Job: the outer skin of a padded roll on which two watches rest. It touches polished cases and bracelets, so it must be soft, and any seam must stay away from the watches' backs and out of sight.

The padded roll is 159 mm long. Its section is 66 mm deep and 26 mm high: flats of 40 mm above and below, half-rounds front and rear. A steel arm 24 mm wide and 4 mm thick is already screwed into the middle of its underside when your piece goes on. The arm lies 1 mm inside the lower surface and leaves straight to the front, through the lower part of the front curve.

Each end has a cap, whose rim runs 6 mm along the roll and is to lie under your piece, joined to it.

Girth over your piece: 160 to 170 mm. Below the roll there is 10 mm of room. Quantity: 3,000 a year.

With the arm in place a closed tube can't be slipped on, so the sleeve is a flat piece of 0.5 mm imitation leather that is laid round the roll and closed underneath. It is die-cut, which suits a flat blank with one opening. The girth comes to 165 mm.

The seam is a glued lap of 10 mm at the front of the lower flat, away from the dials. The first end runs under the roll on either side of the arm, with a gap of 24.6 mm for it. The second end steps outward over 1 mm and passes below both the first end and the arm, so the opening is covered from beneath. The lap is only 1 mm thick in all.

In the front curve a notch of the same width, through 55 degrees, lets the arm out. The sleeve is 158 mm long, which covers the caps' rims for stitching and leaves their rounded edges free.

The model, in FreeCAD:

```python
"""Bolster sleeve. Its first end runs on under the bolster, on either side of the post; the second steps out over it, and is lapped and glued."""

from math import cos, radians, sin
import FreeCAD as App
import Part
from FreeCAD import Vector

SKIN = 0.5  # imitation leather and cloth
SLACK = 0.6
BOLSTER_L = 160
BOLSTER_R, BOLSTER_FLAT, FOAM, POST_GAP = 8, 40, 5, 55  # core and padding, and the degrees of it that part for the post
SLEEVE_L = BOLSTER_L - 4 * SKIN
SLEEVE_LAP = 10
LAP_STEP = 1
POST_W = 24


def prism(points, length):
    """Polygon of (y, z) points, extruded along x and centred on it."""
    corners = [Vector(-length / 2, y, z) for y, z in points]
    return Part.Face(Part.makePolygon(corners + corners[:1])).extrude(Vector(length, 0, 0))


def box(length, width, height):
    """Centred on x, from the front of the flat and up from z = 0."""
    return Part.makeBox(length, width, height, Vector(-length / 2, -BOLSTER_FLAT / 2, 0))


def bolster(radius, length):
    x, y, z = -length / 2, BOLSTER_FLAT / 2, SKIN + FOAM + BOLSTER_R
    bottom = Part.LineSegment(Vector(x, -y, z - radius), Vector(x, y, z - radius))
    back = Part.Arc(Vector(x, y, z - radius), Vector(x, y + radius, z), Vector(x, y, z + radius))
    top = Part.LineSegment(Vector(x, y, z + radius), Vector(x, -y, z + radius))
    front = Part.Arc(Vector(x, -y, z + radius), Vector(x, -y - radius, z), Vector(x, -y, z - radius))
    wire = Part.Wire([edge.toShape() for edge in (bottom, back, top, front)])
    return Part.Face(wire).extrude(Vector(length, 0, 0))


def bolster_layer(radius, thickness, length):
    """Wrapped round the core and the post's end, from a joint under the front, where a notch lets the post out."""
    joint = box(length, SLACK, BOLSTER_R)
    y, z = -BOLSTER_FLAT / 2, SKIN + FOAM + BOLSTER_R
    notch = prism(
        [
            (y, z),
            (y - BOLSTER_FLAT * sin(radians(POST_GAP)), z - BOLSTER_FLAT * cos(radians(POST_GAP))),
            (y, z - BOLSTER_FLAT),
        ],
        POST_W + SLACK,
    )
    return bolster(radius + thickness, length).cut(bolster(radius, length)).cut(joint).cut(notch)


lap_start = -BOLSTER_FLAT / 2
lap_end = lap_start + SLEEVE_LAP
step = prism(
    [(lap_start, 0), (lap_start, -SKIN), (lap_end, -SKIN), (lap_end + LAP_STEP, 0)],
    SLEEVE_L,
)

sleeve = (
    bolster_layer(BOLSTER_R + FOAM, SKIN, SLEEVE_L)
    .fuse(box(SLEEVE_L, SLEEVE_LAP, SKIN))
    .removeSplitter()
    .cut(box(POST_W + SLACK, SLEEVE_LAP, SKIN))
    .fuse(step)
    .removeSplitter()
)

# inside the step
inside = prism([(lap_end, 0), (lap_end + LAP_STEP, SKIN), (lap_end, SKIN)], SLEEVE_L)

result = sleeve.cut(inside).removeSplitter()
Part.show(result)
```
